This link joins a robot's shoulder to its elbow, 575 mm apart, and 200 are needed a year. With z outward from the shoulder reducer's output face, that output (256 mm across, eighteen M12 screws on 230 mm, six M16 on 180 mm) enters the link by 8 mm, as does the elbow reducer's (184 mm across, M10 screws on 158 mm), whose face is at z = 27 mm; the elbow's motor (110 mm pilot, four M8 on 145 mm) sits on the far side at z = 62 mm. Three stop posts need sockets of 35 mm, 44 mm deep, opening toward the reducers: one 204 mm from the shoulder axis at 30° to the link, with its mouth at z = −38 mm, and two 156 mm from the elbow axis at −138° and 171°, with their mouths at z = 19 mm. The shoulder's torque peaks at 7,840 N m, a crash puts 120 kN on a post, and a 36 mm cable harness is clamped to the outside twice.

Two wide joints, a hollow between them and bosses for deep sockets make this a casting, and 200 a year suits sand. I choose ductile iron because a crash stretches the mouths of the sockets, where grey iron could crack.

The hubs are 328 and 238 mm across, room for each reducer's screws. Their floors are 34 and 35 mm thick, so screw heads sink in and the elbow's motor lands at its height. Between them runs a closed box with walls of about 14 mm. At its waist, 230 mm wide and 80 mm deep, 7,840 N m gives about 20 MPa. A crash on the shoulder's post is harder: 120 kN at 204 mm is 24.5 kN m, and gives up to about 62 MPa, a quarter of the 250 MPa at which even a soft ductile iron yields.

The core is held through two 60 mm holes in the inner face. They lie on the middle line, where bending stress is lowest, and are plugged later. All reducer seats and sockets open to one side and the motor's seat to the other, so two milling set-ups do for these. A thread in the elbow's rim takes a lifting eye. On the round cast rim the eye's 30 mm collar would rock, with a gap of about 1 mm at its sides, so the thread starts from a spot face 32 mm across and 2 mm deep. On the middle line this would cut into the slot that marks the elbow's zero, so it lies 10° along the rim. The link then hangs about 3° off plumb, and is turned straight by hand as it is fitted.

CAD program (FreeCAD, mm):

```python
"""Upper arm. X runs along the link from the shoulder's axis; the shoulder reducer's output face, the brief's z = 0, lies at z = 118 here."""

import math
import FreeCAD as App
import Part
from FreeCAD import Vector

UPPER_ARM = 575
RAISE = 28
STOCK = 3  # on the faces of castings that are machined
DRAFT = 1.5  # the cast bosses and flanges lean by it
SLOPE = math.tan(math.radians(DRAFT))
LEAD = 0.8  # lead-in chamfers
PITCH = {3: 0.5, 4: 0.7, 5: 0.8, 6: 1, 8: 1.25, 10: 1.5, 12: 1.75, 14: 2, 16: 2, 20: 2.5}
TAP_DRILL = {3: 2.5, 4: 3.3, 5: 4.2, 6: 5, 8: 6.8, 10: 8.5, 12: 10.2, 14: 12, 16: 14, 20: 17.5}
CLEARANCE = {3: 3.4, 4: 4.5, 5: 5.5, 6: 6.6, 8: 9, 10: 11, 12: 13.5, 16: 17.5, 20: 22}
COUNTERBORE = {4: 8, 5: 10, 6: 11, 8: 14.5, 10: 17.5, 12: 20, 16: 26}
POINT = 118  # drills for blind holes


def polar(r, angle, centre=(0, 0)):
    return centre[0] + r * math.cos(math.radians(angle)), centre[1] + r * math.sin(math.radians(angle))


def ring(d, count, start=0.0):
    return [polar(d / 2, start + 360 * k / count) for k in range(count)]


def thirds(d, step, count):
    """Three groups of holes on a circle, one between each two cranks of a reducer."""
    return [polar(d / 2, 120 * g + step * (k - (count - 1) / 2)) for g in range(3) for k in range(count)]


def facing(normal, x=0.0, y=0.0, z=0.0):
    """The plane through a point that looks along an axis, +Z or -Z."""
    return App.Placement(Vector(x, y, z), App.Rotation(Vector(1, 0, 0), 180 if normal == "-Z" else 0))


def radial(r, angle, z, centre=(0, 0)):
    """The plane that looks outward from a point of a round face about Z."""
    out = Vector(*polar(1, angle), 0)
    up = Vector(0, 0, 1)
    return App.Placement(Vector(*polar(r, angle, centre), z), App.Rotation(up, out.cross(up), out, "ZXY"))


def shifted(on, x=0.0, y=0.0, z=0.0):
    """The plane moved along its own axes."""
    return on * App.Placement(Vector(x, y, z), App.Rotation())


class Holes:
    """Like holes at points of a plane that looks out of the metal."""

    def __init__(self, on, at, d, depth, blind=False, m=0, thread=0, sunk=0):
        self.on = on
        self.at = at
        self.d = d
        self.depth = depth
        self.blind = blind
        self.m = m  # the screw that it takes
        self.thread = thread  # tapped so deep
        self.sunk = sunk  # counterbored so deep


def tapped(on, at, m, reach):
    """Blind, for a screw that goes in by reach."""
    thread = math.ceil(reach + 1.5 * PITCH[m])
    return Holes(on, at, TAP_DRILL[m], math.ceil(thread + 2 * PITCH[m]), True, m, thread)


def tapped_through(on, at, m, depth, thread=0):
    return Holes(on, at, TAP_DRILL[m], depth, False, m, thread or depth)


def clear(on, at, m, depth, sunk=0):
    return Holes(on, at, CLEARANCE[m], depth, m=m, sunk=sunk)


def passage(on, m, depth):
    """A grease way that ends in another, tapped at its mouth for a plug."""
    return Holes(on, [(0, 0)], TAP_DRILL[m], depth, True, m, 1.5 * m)


class Seat:
    """A round recess in a plane, open upward for over. With no depth it is a spot face."""

    def __init__(self, on, d, depth=0, over=0, lead=0):
        self.on = on
        self.d = d
        self.depth = depth
        self.over = over
        self.lead = lead


class Pocket:
    """The same with straight sides and round corners."""

    def __init__(self, on, size, r, depth=0, over=0):
        self.on = on
        self.size = size
        self.r = r
        self.depth = depth
        self.over = over


def rounded(width, height, r, z=0.0):
    """A rectangle with round corners, about the Z axis."""
    x, y = width / 2 - r, height / 2 - r
    corners = [(0, (x, y)), (90, (-x, y)), (180, (-x, -y)), (270, (x, -y))]
    arcs = [[Vector(*polar(r, start + turn, centre), z) for turn in (0, 45, 90)] for start, centre in corners]
    edges = []
    for k, arc in enumerate(arcs):
        edges += [Part.Arc(*arc).toShape(), Part.makeLine(arc[2], arcs[(k + 1) % 4][0])]
    return Part.Wire(edges)


def turned(points):
    """A piece turned about Z from its half section."""
    corners = [Vector(x, 0, z) for x, z in points]
    return Part.Face(Part.makePolygon(corners + corners[:1])).revolve(Vector(0, 0, 0), Vector(0, 0, 1), 360)


def tool_for(feature):
    """The metal that one feature takes away, about the origin."""
    if isinstance(feature, Pocket):
        floor = Part.Face(rounded(*feature.size, feature.r, -feature.depth))
        return floor.extrude(Vector(0, 0, feature.depth + feature.over))
    r = feature.d / 2
    if isinstance(feature, Seat):
        mouth = r + feature.lead
        side = [(mouth, feature.over), (mouth, 0), (r, -feature.lead)] if feature.lead else [(r, feature.over)]
        return turned([(0, feature.over), *dict.fromkeys(side), (r, -feature.depth), (0, -feature.depth)])
    side = [(r, 0), (r, -feature.depth)]
    if feature.thread:
        side = [(feature.m / 2, 0), (feature.m / 2, -feature.thread)]
        if feature.depth > feature.thread:
            side += [(r, -feature.thread), (r, -feature.depth)]
    if feature.sunk:
        head = COUNTERBORE[feature.m] / 2
        side = [(head, 0), (head, -feature.sunk), (r, -feature.sunk), (r, -feature.depth)]
    tip = r / math.tan(math.radians(POINT / 2)) if feature.blind else 0
    return turned([(0, 0), *side, (0, -feature.depth - tip)])


def machine(part, *features):
    """Cuts the features from the part."""
    tools = []
    for feature in features:
        tool = tool_for(feature)
        for x, y in feature.at if isinstance(feature, Holes) else [(0, 0)]:
            tools.append(tool.transformed(shifted(feature.on, x, y).toMatrix()))
    return part.cut(tools)


def pad(on, size, r, depth, draft=0.0):
    """A boss that reaches depth behind its face."""
    grow = depth * math.tan(math.radians(draft))
    sections = [rounded(size[0] + 2 * more, size[1] + 2 * more, r + more, z) for z, more in ((0, 0), (-depth, grow))]
    return Part.makeLoft(sections, True, True).transformed(on.toMatrix())


def post(on, d, depth, draft=0.0):
    """The same, but round."""
    base = Vector(0, 0, -depth)
    if draft:
        boss = Part.makeCone(d / 2 + depth * math.tan(math.radians(draft)), d / 2, depth, base)
    else:
        boss = Part.makeCylinder(d / 2, depth, base)
    return boss.transformed(on.toMatrix())


def parted(on, size, r, above, below):
    """A boss across the parting plane, drafted away from it both ways."""
    sections = []
    for height in (-below, 0, above):
        less = abs(height) * SLOPE
        sections.append(rounded(size[0] - 2 * less, size[1] - 2 * less, r - less, height))
    return Part.makeLoft(sections, True, True).transformed(on.toMatrix())


STOP_PIN, STOP_SOCKET, STOP_BOSS, STOP_SLEEVE = (35, 80), 44, 64, (50, 34)
STOP_R = STOP_SLEEVE[0] / 2
ZERO_KEY = 6  # a bridge key of this width enters the slots on both sides of a joint only at the axis's zero


def stop_socket(on):
    return Seat(on, STOP_PIN[0], STOP_SOCKET, lead=LEAD)


def stop_tap(socket):
    return tapped(shifted(socket.on, z=-socket.depth), [(0, 0)], 8, 14)


def zero_slot(on, at, depth, length=16):
    """It lies on one of the plane's axes, and points at the origin."""
    return Pocket(shifted(on, *at), (length, ZERO_KEY) if at[0] else (ZERO_KEY, length), 2.5, depth)


# AC servo motor 130 frame
SERVO_130 = {"pilot": 110, "holes": ring(145, 4, 45), "m": 8}
SERVO_PILOT = 4

# Two-stage cycloidal reducers: the carrier's diameter and face, and the bolts in it: thread, points
J3_SCREWS = [p for p in thirds(158, 14.5, 7) if abs(abs(p[0]) - abs(p[1])) > 15]  # none under the corners of the motor
J2 = {"carrier": 256, "out": 68, "bolts": [(12, thirds(230, 13, 6)), (16, thirds(180, 21, 2))]}
J3 = {"carrier": 184, "out": 60}
BOSS = 352
J2_FACE = -50
SHOULDER_PIN = (BOSS / 2 + STOP_R + 3, 30)
HUBS, ARM_WALL = (328, 238), 12
ARM_PARTING, ARM_CREASE = 150, 192
ARM_WAIST = {"inner": 1250, "full": 1900, "outer": 600}  # radius of the flanks
J2_OUT, J3_FACE = J2["out"] - J2_FACE, 85
J3_OUT, ARM_PILOT = J3_FACE + J3["out"], 8
ARM_OUTER = [(-170, 186), (0, 216), (140, 254), (225, 262), (330, 245), (470, 213), (UPPER_ARM + 130, 201)]
ARM_INNER = [(-170, J2_OUT - ARM_PILOT), (175, J2_OUT - ARM_PILOT), (400, J3_OUT - ARM_PILOT), (UPPER_ARM + 130, J3_OUT - ARM_PILOT)]
DISH_FLOORS, DISHES = (152, 180), ((258, 302), (196, 220))  # height; across the floor and the rim
LUG = [(148, 120), (176, 151), (188, 151), (216, 112)]
CLAMP = (62, 30, 48)
CLAMP_PITCH = 46
CLAMP_PLATE, CLAMP_PAD_AT = (92, 66, 4), (203, 0, 264)
ELBOW_CLAMP_AT = (UPPER_ARM - 4, -152, 168)
CORE_HOLES, CORE_HOLE = (232, 340), 60
SHOULDER_RELIEF = (120, ARM_PILOT + 5)  # the carrier bears outside it: across, deep
SHOULDER_PIN_Z = 80
ELBOW_LUG = (62, 50)
ELBOW_STOPS, ELBOW_PIN_R = (-180, 89), 156  # the elbow's turns, from the forearm at 90 - RAISE to the link, at which the forearm's lug meets the two pins; their radius
ELBOW_RIM_Z, ELBOW_OUTLET_ANGLE = 160, 60  # in the elbow hub's rim; the grease way passes between two groups of screws
ELBOW_BOSS = [(0, 0), (STOP_BOSS / 2 - 0.5, 0), (STOP_BOSS / 2, -13), (STOP_BOSS / 2 - 1, -48), (9, -69), (0, -69)]  # round the rear pin's socket, under the harness
ELBOW_LEAD = math.degrees(math.asin((ELBOW_LUG[1] / 2 + 3 + STOP_R) / ELBOW_PIN_R))  # a pin stands so far ahead of the forearm
SHOULDER_DISH = facing("+Z", z=DISH_FLOORS[0])
ELBOW_DISH = Seat(facing("+Z", UPPER_ARM, 0, DISH_FLOORS[1]), DISHES[1][0] - 2, over=STOCK)
J3_MOTOR = ELBOW_DISH.on
SHOULDER_HOLES = [clear(SHOULDER_DISH, at, m, DISH_FLOORS[0] - J2_OUT, sunk=m + 3) for m, at in J2["bolts"]]
SHOULDER_JACK = tapped_through(SHOULDER_DISH, [(-112, 0)], 8, DISH_FLOORS[0] - J2_OUT)  # a screw here lifts the arm off its pilot
SHOULDER_OUTLET = tapped_through(SHOULDER_DISH, [(0, 0)], 8, DISH_FLOORS[0] - J2_OUT + ARM_PILOT - SHOULDER_RELIEF[1], 12)  # the grease leaves here, past the gears
ELBOW_HOLES = clear(ELBOW_DISH.on, J3_SCREWS, 10, DISH_FLOORS[1] - J3_OUT, sunk=11)
J3_MOTOR_PILOT = Seat(J3_MOTOR, SERVO_130["pilot"], SERVO_PILOT + 1, lead=LEAD)
J3_INPUT_HOLE = Seat(J3_MOTOR, 56, DISH_FLOORS[1] - J3_OUT)
ELBOW_OUTLET = passage(radial(HUBS[1] / 2, ELBOW_OUTLET_ANGLE, ELBOW_RIM_Z, (UPPER_ARM, 0)), 10, (HUBS[1] - J3_INPUT_HOLE.d) / 2 + 1)
ARM_EYE_ANGLE = 10  # clear of the elbow's zero slot
ARM_EYE_SEAT = Seat(radial(HUBS[1] / 2, ARM_EYE_ANGLE, ELBOW_RIM_Z, (UPPER_ARM, 0)), 32, 2, STOCK)  # the eye's collar is 30 across
ARM_EYE = tapped(shifted(ARM_EYE_SEAT.on, z=-ARM_EYE_SEAT.depth), [(0, 0)], 12, 20)  # the arm hangs nearly upright on an eyebolt while it is fitted
J3_MOTOR_TAPS = tapped(J3_MOTOR, SERVO_130["holes"], SERVO_130["m"], 16)
CLAMP_PAD = Pocket(facing("+Z", *CLAMP_PAD_AT), (CLAMP_PLATE[0] + 12, CLAMP_PLATE[1] + 12), 10, over=STOCK)
CLAMP_PAD_TAPS = tapped(CLAMP_PAD.on, [(34, -22), (34, 22)], 6, 8)
CLAMP_TAPS = tapped(CLAMP_PAD.on, [(-14, -CLAMP_PITCH / 2), (-14, CLAMP_PITCH / 2)], 6, 9)
ELBOW_CLAMP_TAPS = tapped_through(facing("+Z", *ELBOW_CLAMP_AT), [(0, -CLAMP_PITCH / 2), (0, CLAMP_PITCH / 2)], 6, ELBOW_CLAMP_AT[2] - ARM_PARTING + 8, 18)
CLAMP_BOSS_END = Pocket(facing("+Z", ELBOW_CLAMP_AT[0], ELBOW_CLAMP_AT[1] - CLAMP[0] / 2 - 12, ARM_PARTING - 9), (CLAMP[1] + 28, 24), 10, over=32)
LUG_HOLE = Holes(facing("+Z", 182, 142, ARM_PARTING + 14), [(0, 0)], 6, 34)  # the casting is screwed down by it for milling
SHOULDER_PILOT = Seat(facing("-Z", z=J2_OUT - ARM_PILOT), J2["carrier"], ARM_PILOT, lead=LEAD)
ELBOW_PILOT = Seat(facing("-Z", UPPER_ARM, 0, J3_OUT - ARM_PILOT), J3["carrier"], ARM_PILOT, lead=LEAD)
PLUG_FACES = [Seat(facing("-Z", x, 0, z), CORE_HOLE + 12, over=12) for x, z in zip(CORE_HOLES, (122, 135))]
PLUG_SEATS = [Seat(face.on, CORE_HOLE, 16) for face in PLUG_FACES]
ARM_SOCKETS = [stop_socket(facing("-Z", *polar(*SHOULDER_PIN), SHOULDER_PIN_Z))]
ARM_SOCKETS += [stop_socket(facing("-Z", *polar(ELBOW_PIN_R, 90 - RAISE + stop + math.copysign(ELBOW_LEAD, stop), (UPPER_ARM, 0)), J3_OUT - ARM_PILOT)) for stop in ELBOW_STOPS]
ARM_STOP_TAPS = [stop_tap(socket) for socket in ARM_SOCKETS]
ARM_ZEROS = [zero_slot(SHOULDER_PILOT.on, (0, -166), 12), zero_slot(ELBOW_PILOT.on, (122, 0), 12)]


def arm_outline(z, inset, waist):
    """Two hubs joined by hollow flanks."""
    big, small = HUBS[0] / 2 - inset, HUBS[1] / 2 - inset
    x = ((waist + big) ** 2 - (waist + small) ** 2 + UPPER_ARM ** 2) / (2 * UPPER_ARM)
    y = math.sqrt((waist + big) ** 2 - x ** 2)
    low = polar(big, math.degrees(math.atan2(y, x)))
    high = polar(small, math.degrees(math.atan2(y, x - UPPER_ARM)), (UPPER_ARM, 0))
    arcs = [
        ((low[0], -low[1]), (-big, 0), low),
        (low, (x, y - waist), high),
        (high, (UPPER_ARM + small, 0), (high[0], -high[1])),
        ((high[0], -high[1]), (x, waist - y), (low[0], -low[1])),
    ]
    return Part.Wire([Part.Arc(*[Vector(*p, z) for p in arc]).toShape() for arc in arcs])


def arm_body(wall):
    levels = [(100, 2, "inner"), (ARM_PARTING, 0, "full"), (ARM_CREASE, 1.2, "full"), (270, 5, "outer")]
    body = Part.makeLoft([arm_outline(z, less + wall, ARM_WAIST[waist]) for z, less, waist in levels], True, True)
    top = [Vector(x, -HUBS[0], z - wall) for x, z in ARM_OUTER]
    bottom = [Vector(x, -HUBS[0], z + wall) for x, z in ARM_INNER]
    outer = Part.BSplineCurve()
    outer.interpolate(top)
    rest = Part.makePolygon([top[-1], *reversed(bottom), top[0]])
    side = Part.Face(Part.Wire([outer.toShape(), *rest.Edges]))
    return body.common(side.extrude(Vector(0, 2 * HUBS[0], 0)))


def dish(x, floor, low, high, deep):
    """The room above a hub's dished top."""
    start, middle, end, *rest = [
        Vector(x + r, 0, floor + z)
        for r, z in (
            (low / 2, 0),
            (low / 2 + (high - low) * 0.37, deep * 0.45),
            (high / 2, deep),
            (high / 2 + 3, 120),
            (0, 120),
            (0, 0),
        )
    ]
    bowl = Part.Arc(start, middle, end).toShape()
    section = Part.Face(Part.Wire([bowl, *Part.makePolygon([end, *rest, start]).Edges]))
    return section.revolve(Vector(x, 0, 0), Vector(0, 0, 1), 360)


def lug_section(height, taper=5):
    """The lug's outline, drawn in by the taper at a height from the parting plane."""
    less = abs(height) * math.tan(math.radians(taper))
    corners = [Vector(x, y, ARM_PARTING + height) for x, y in LUG]
    points = []
    for k, corner in enumerate(corners):
        before = (corner - corners[k - 1]).normalize()
        after = (corners[(k + 1) % len(corners)] - corner).normalize()
        points.append(corner + (after - before) * (less / before.cross(after).Length))
    return Part.makePolygon(points + points[:1])


def upper_arm_skin():
    hollows = []
    for x, floor, (low, high), deep in zip((0, UPPER_ARM), (DISH_FLOORS[0], DISH_FLOORS[1] + STOCK), DISHES, (47, 18)):
        hollows.append(dish(x, floor, low, high, deep))
    for pilot in (SHOULDER_PILOT, ELBOW_PILOT):
        hollows.append(post(shifted(pilot.on, z=1), pilot.d - 2 * STOCK, pilot.depth - STOCK + 1, -10))
    hollows.append(post(SHOULDER_PILOT.on, SHOULDER_RELIEF[0], SHOULDER_RELIEF[1], -10))
    bosses = [
        pad(shifted(CLAMP_PAD.on, z=STOCK), CLAMP_PLATE[:2], 6, 16, 10),
        parted(facing("+Z", ELBOW_CLAMP_AT[0], ELBOW_CLAMP_AT[1] + 9, ARM_PARTING), (CLAMP[1] + 4, CLAMP[0] + 20), 6, ELBOW_CLAMP_AT[2] - ARM_PARTING, 8),
        Part.makeLoft([lug_section(height) for height in (-20, 0, 14)], True, True),
        post(ARM_SOCKETS[0].on, STOP_BOSS, ARM_PARTING - SHOULDER_PIN_Z, DRAFT),
        turned(ELBOW_BOSS).transformed(ARM_SOCKETS[1].on.toMatrix()),
    ]
    skin = arm_body(0).cut(hollows)
    for boss in bosses:
        skin = skin.fuse(boss)
    return skin.removeSplitter()


def upper_arm_core():
    solid = [post(facing("+Z", x, 0, 300), rim + 2 * ARM_WALL + 16, 300) for x, (_, rim) in zip((0, UPPER_ARM), DISHES)]
    solid.append(pad(CLAMP_PAD.on, CLAMP_PLATE[:2], 6, 24))
    solid += [post(socket.on, STOP_BOSS + 8, STOP_SOCKET + 32) for socket in ARM_SOCKETS]
    core = arm_body(ARM_WALL + 2).cut(solid)
    for x in CORE_HOLES:
        core = core.fuse(post(facing("+Z", x, 0, ARM_PARTING + 20), CORE_HOLE - 2 * STOCK, 100))
    return core.removeSplitter()


arm = upper_arm_skin().cut(upper_arm_core())
arm = machine(arm, SHOULDER_PILOT, ELBOW_PILOT, *PLUG_FACES, *PLUG_SEATS, *ARM_SOCKETS, *ARM_STOP_TAPS, *ARM_ZEROS)
arm = machine(arm, *SHOULDER_HOLES, SHOULDER_JACK, SHOULDER_OUTLET, CLAMP_PAD, CLAMP_PAD_TAPS, CLAMP_TAPS, ELBOW_OUTLET, ARM_EYE_SEAT, ARM_EYE)
arm = machine(arm, ELBOW_DISH, ELBOW_HOLES, J3_MOTOR_PILOT, J3_INPUT_HOLE, J3_MOTOR_TAPS, ELBOW_CLAMP_TAPS, CLAMP_BOSS_END, LUG_HOLE)

result = arm.removeSplitter()
Part.show(result)
```
